The blade control of a drone rotor slides up and down on a fixed guide round the mast; please design that guide. Datum: mast axis, on top of the upper bearing block.

The mast is 8 mm and spins at up to 4,800 rpm inside the guide without touching it. The block has a 16 mm bearing seat, open at the top, with the bearing's outer ring 1.5 mm down; your part must centre in that seat and hold the ring. Four M3 x 12 screws come up through the 8 mm block on a 25 mm circle. The block is 32 mm wide.

A greased bronze slider, bored 11.05 and 13 long, is centred 14 mm up and travels 4 mm each way. It may push sideways with 50 N. Nothing may stand above 27 mm. We need 120 a year, two for each aircraft.

Everything here is round and must share one axis, so the guide is turned from 7075 bar. The pipe is 11 mm outside with an 8.8 mm bore, which leaves 0.4 mm round the mast. Its wall of 1.1 mm is enough: 50 N near the top gives 50 x 21.5 / 77 mm3 = 14 MPa at the flange.

A bronze slider would wear bare aluminium, so the pipe is hard anodised.

The slider sweeps from 3.5 to 24.5 mm. A 3 mm flange and a top at 25 mm leave it 0.5 mm at each end.

Below the flange a spigot, 15.97 mm across and 1.5 deep, centres the part and rests on the bearing's outer ring; its 13.5 mm bore keeps it off the inner one. The flange is 31 mm across, to stay within the block, and holds the four M3 threads.

The part in build123d (millimetres):

```python
"""Standpipe. z = 0 is the top of the upper bearing block.."""

import math
from build123d import *

CUT = Mode.SUBTRACT
BASE = (Align.CENTER, Align.CENTER, Align.MIN)
LEAD = 0.3  # lead-in chamfers
SLIP = 0.03
BLOCK_HS = (-19, 57)
BLOCK_BORE = 13.5
MAST_BEARING = (8, 16, 5)
PILOT_H = 1.5  # motor and standpipe each have a spigot that centres them in a bearing's seat and holds its outer ring
MOTOR_PCD = 25
PIPE_D, PIPE_BORE, PIPE_TOP, PIPE_FLANGE = 11, 8.8, 82, (31, 3)  # the swashplate slides on a fixed standpipe, and the mast turns clear inside it


def polar(r, angle):
    return r * math.cos(math.radians(angle)), r * math.sin(math.radians(angle))


def motor_screws():
    return [polar(MOTOR_PCD / 2, 90 * k) for k in range(4)]


r, bore, top, (flange, t), spigot = PIPE_D / 2, PIPE_BORE / 2, PIPE_TOP - BLOCK_HS[1], PIPE_FLANGE, (MAST_BEARING[1] - SLIP) / 2
with BuildPart() as pipe:
    with BuildSketch(Plane.XZ):
        Polygon((bore, 0), (BLOCK_BORE / 2, 0), (BLOCK_BORE / 2, -PILOT_H), (spigot - LEAD, -PILOT_H), (spigot, LEAD - PILOT_H), (spigot, 0), (flange / 2, 0), (flange / 2, t),
                (r, t), (r, top - LEAD), (r - LEAD, top), (bore, top), align=None)
    revolve(axis=Axis.Z)
    with Locations(*motor_screws()):
        Cylinder(3 / 2, t, align=BASE, mode=CUT)

result = pipe.part
```
